Seal a round motor lead where it passes through the wall of a plastic outlet block.

- Lead jacket: 6.5 mm across, its axis 5.5 mm above the gasket on which the block stands.
- The block's wall is 2.2 mm thick. Its notch is open toward the gasket: an arch of 4.9 mm radius round the lead's axis, with sides that flare by 4° down to the gasket.
- The block comes down over lead and seal as its screws are tightened.
- Behind the wall, a metal clamp on the lead, 12.5 mm across its two ears, will press against this part when the lead is pulled; it must not be drawn out through the notch. The clamp's ears point to the notch's two sides.
- There are 4.2 mm of length from the wall's outer face before the clamp begins.
- About 110 °C, dust and splashes; 20,000 pieces a year.

Because the notch closes over the lead from above, the seal takes the same arched shape with a flat foot on the gasket. The 4° flare wedges it into the notch as the block comes down.

Its arch has a 5.25 mm radius, 0.35 mm more than the notch. The rubber round the lead is 2 mm thick, so it is squeezed by about 17% and presses on the jacket. The bore can then equal the jacket, 6.5 mm, and slides on easily.

Two ears at the inner end, 12.9 mm across and 1.4 mm thick, keep the bush behind the wall. They are soft, and alone could fold through the notch under a hard pull. The clamp's metal ears lie behind them, and at 12.5 mm across they cannot pass a notch 9.8 mm wide, so the pull ends at the block's wall. The whole length is 4.2 mm, which leaves 2.8 mm ahead of the ears for the 2.2 mm wall.

Silicone stands the 110 °C. The bush is pressed from a weighed charge, in a mould that parts at the face behind the ears.

The model, in OpenSCAD:

```openscad
// Power bush. The bore runs along z, inward from the wall's outer face at z = 0; the gasket lies at y = 0, and +y is up.

$fn = 96;

lead_d = 6.5;
lead_h = 5.5;
bush_wall = 2;
BUSH_L = 4.2;
BUSH_EAR = 1.2;
BUSH_EAR_T = 1.4;

eps = 0.01;

// An arch round the lead, standing on the gasket and widening toward it.
module bush_outline() {
    r = lead_d / 2 + bush_wall;
    foot = r * cos(4) + (lead_h + r * sin(4)) * tan(4);
    polygon(concat(
        [for (a = [4 : 2 : 176]) [r * cos(a), lead_h + r * sin(a)]],
        [[-foot, 0], [foot, 0]]
    ));
}

module bush() {
    ear_w = lead_d + 2 * (bush_wall + BUSH_EAR);
    difference() {
        union() {
            linear_extrude(BUSH_L) bush_outline();
            translate([-ear_w / 2, 0, BUSH_L - BUSH_EAR_T])
                cube([ear_w, lead_h + 1, BUSH_EAR_T]);
        }
        translate([0, lead_h, -eps])
            cylinder(d = lead_d, h = BUSH_L + 2 * eps);
    }
}

bush();
```
